- Joins a slim antenna mast to the foot that carries it, on a small survey float.
- Below: a foot with a 5/8-11 UNC thread, 41 mm deep, in a boss 30 mm across with a rounded rim.
- Above: an aluminium tube, 19 mm outside and 16 mm bore, to be joined for good.
- The mast is screwed in and out by hand for transport, and must seat squarely each time.
- Worst load: 100 N sideways on the antenna, 287 mm above the foot.
- Stands in the open, in spray and sun; the whole mast should stay light.
- 300 pieces a year.

The load case is 100 N x 287 mm = 28.7 N m at the foot's top, on the smallest section of the thread. 6061-T6 aluminium matches the tube, keeps weight off the top and turns well; anodising protects it.

The stud is 36 mm long, so it can't bottom in the 41 mm thread. Its first 4 mm under the collar are relieved to 12.6 mm, just under the thread's root, so the collar seats flat on the foot. That neck is the weakest place: 28.7 N m gives 146 MPa, against about 240 at yield.

The collar is 21 mm across and 33 long, and covers the tube's end. Above it a solid spigot, 15.9 x 25 mm, is bonded into the 16 mm bore, with 0.05 mm all round for adhesive. Everything is round about one axis, so two chuckings finish it.

CAD program (CadQuery, mm):

```python
"""Lower mast end."""

import cadquery as cq

survey_d = 15.875
lead_in = 0.5
ferrule_d = 21
ferrule_low = 33
stud_low = 36
stud_relief = 4
stud_relief_d = 12.6
mast_spigot_d = 15.9
mast_spigot_l = 25


def profile(points):
    """Half the section of a round piece, as radius and height."""
    return cq.Workplane("XZ").polyline(points).close()


collar = ferrule_low
stud_l = stud_low

r, spigot, top = survey_d / 2, mast_spigot_d / 2, collar + mast_spigot_l
end = profile([
    (0, -stud_l), (r - 1.5, -stud_l), (r, -stud_l + 1.5), (r, -stud_relief),
    (stud_relief_d / 2, -stud_relief), (stud_relief_d / 2, 0),
    (ferrule_d / 2 - lead_in, 0), (ferrule_d / 2, lead_in),
    (ferrule_d / 2, collar - lead_in), (ferrule_d / 2 - lead_in, collar),
    (spigot, collar), (spigot, top - 1), (spigot - 1, top), (0, top),
]).revolve(360, (0, 0, 0), (0, 1, 0))

result = end
```
